A driverless pallet truck needs a guard round the foot of its body, to take knocks from kerbs and pallets and keep feet away from the drive wheel. It joins a steel floor plate 810 mm wide and 20 mm thick, whose underside is 118 mm above the floor and whose front corners have a radius of 45 mm. The plate runs back 465 mm from its front edge. Behind it plastic corner covers carry on, their outer faces 405 mm from the centreline, and the guard should lap that joint. A screw with a head 15 mm wide and 1.8 mm high stands on each cover, 475 mm behind the plate's front edge and 92 mm above the floor. A laser scanner looks out from 143 mm upward, and floors call for 30 mm of clearance. The laden truck weighs 1,950 kg and may touch things at 0.3 m/s; 300 are built a year.

The guard has to absorb 88 J (½ × 1,950 × 0.3²) without cracking, so I want ductile steel welded to the floor plate. A strip of 5 mm S235 is laser-cut, about 1,850 mm long, and its two corners are rolled to the plate's own 45 mm radius. One strip wraps the front and both sides, so no seam sits on a corner where the knocks land.

Its top is flush with the plate at 138, 5 below the scanner's view. Its lower edge is at 35, which clears the floor and leaves 83 mm hanging below the plate. The sides run back 537 mm, 72 past the plate, and so cover the joint with the plastic. Each cover screw gets a 19 mm hole: 2 mm of room round the head, which then lies sunk in the thickness and can't catch. The strip is powder-coated with the welded frame.

The part in FreeCAD (millimetres):

```python
"""Skirt. z = 0 is the floor and y = 0 the centreline; the floor plate's front edge is at x = 747."""

import FreeCAD as App
import Part
from FreeCAD import Vector

SHOULDER_HEAD = 15
INNER, NOSE, CORNER_R = 405, 747, 45  # floor plate: half width, front edge, corner radius
SKIRT_T, SKIRT_X, SKIRT_Z = 5, 210, (35, 138)
BULK_X = (262, 282)

SKIRT_SPOT = (sum(BULK_X) / 2, 92)


def rounded_block(grow):
    """The floor plate's outline, grown at the sides and front, as a block of the skirt's height."""
    front = NOSE + grow
    half = INNER + grow
    block = Part.makeBox(front - SKIRT_X, 2 * half, SKIRT_Z[1] - SKIRT_Z[0], Vector(SKIRT_X, -half, SKIRT_Z[0]))
    corners = [e for e in block.Edges if e.BoundBox.XMin > front - 1 and e.BoundBox.ZLength > 1]
    return block.makeFillet(CORNER_R + grow, corners)


skirt = rounded_block(SKIRT_T).cut(rounded_block(0))

# a screw of the corner cover lies sunk here
reach = INNER + SKIRT_T + 1
holes = Part.makeCylinder(
    (SHOULDER_HEAD + 4) / 2, 2 * reach, Vector(SKIRT_SPOT[0], -reach, SKIRT_SPOT[1]), Vector(0, 1, 0)
)
skirt = skirt.cut(holes)

result = skirt
Part.show(result)
```
